On a turning hose reel, this pipe takes water from the hollow axle to the hose outlet. Distances are from the reel's axis, and from the rear face of its rear end plate, a disc of 144 mm diameter and 3 mm thick. The pipe starts in a 14.1 mm socket in the axle, 12 mm behind that face, whose floor is 9 mm from the axis. A saddle with a 14.1 mm slot supports it at 52 to 55 mm out. It must pass the disc's rim and point a threaded outlet forward into the hose space; the outlet's socket is 14.1 mm wide and 8 mm deep. A fixed bearing begins 46.75 mm behind the face. The hose tugs the outlet with 200 N from any side. The passage must match at least a 10 mm bore, at 10.3 bar, outdoors. 20,000 a year.

The pipe is always wet and is welded to the axle, so it is stainless 304 tube, 14 × 1.5 mm, with an 11 mm bore.

One bend does the whole job. The pipe runs straight out from the socket floor at 9 mm, so the saddle grips a straight part, then turns 90° on a 25 mm centre-line radius. The corner of its centre line is 84 mm out, which carries it past the disc's 72 mm rim.

The second leg is 46 mm long from that corner. After the bend 21 mm stays straight, enough for the outlet's 8 mm socket. This leg leans 35° from the reel's axis, round towards the coils, so the hose turns 55° into its first coil instead of 90°.

The outlet's thread is about 63 mm from the saddle. With the saddle firm, a 200 N tug gives at most 200 × 63 / 167 = 76 MPa, against a yield of 215.

The model, in CadQuery:

```python
"""Branch pipe.

The origin is on the reel's axis, 12 mm behind the rear face of the end plate.
x runs outward along the first leg, z to the rear.
"""

from math import cos, radians, sin
import cadquery as cq

BRANCH_D = 14
BRANCH_WALL = 1.5
BRANCH_BEND = 25
BRANCH_FROM = 9
BRANCH_R = 84
BRANCH_LEG = 46
BRANCH_SKEW = 35
BRANCH_WAY = cq.Vector(0, -sin(radians(BRANCH_SKEW)), -cos(radians(BRANCH_SKEW)))

# local x runs along the pipe's first leg, local y along BRANCH_WAY
bend_plane = cq.Plane(
    origin=(0, 0, 0),
    xDir=(1, 0, 0),
    normal=cq.Vector(1, 0, 0).cross(BRANCH_WAY),
)
centre = (
    cq.Workplane(bend_plane)
    .moveTo(BRANCH_FROM, 0)
    .lineTo(BRANCH_R - BRANCH_BEND, 0)
    .tangentArcPoint((BRANCH_R, BRANCH_BEND), relative=False)
    .lineTo(BRANCH_R, BRANCH_LEG)
)

result = (
    cq.Workplane("YZ", origin=(BRANCH_FROM, 0, 0))
    .circle(BRANCH_D / 2)
    .circle(BRANCH_D / 2 - BRANCH_WALL)
    .sweep(centre)
)
```
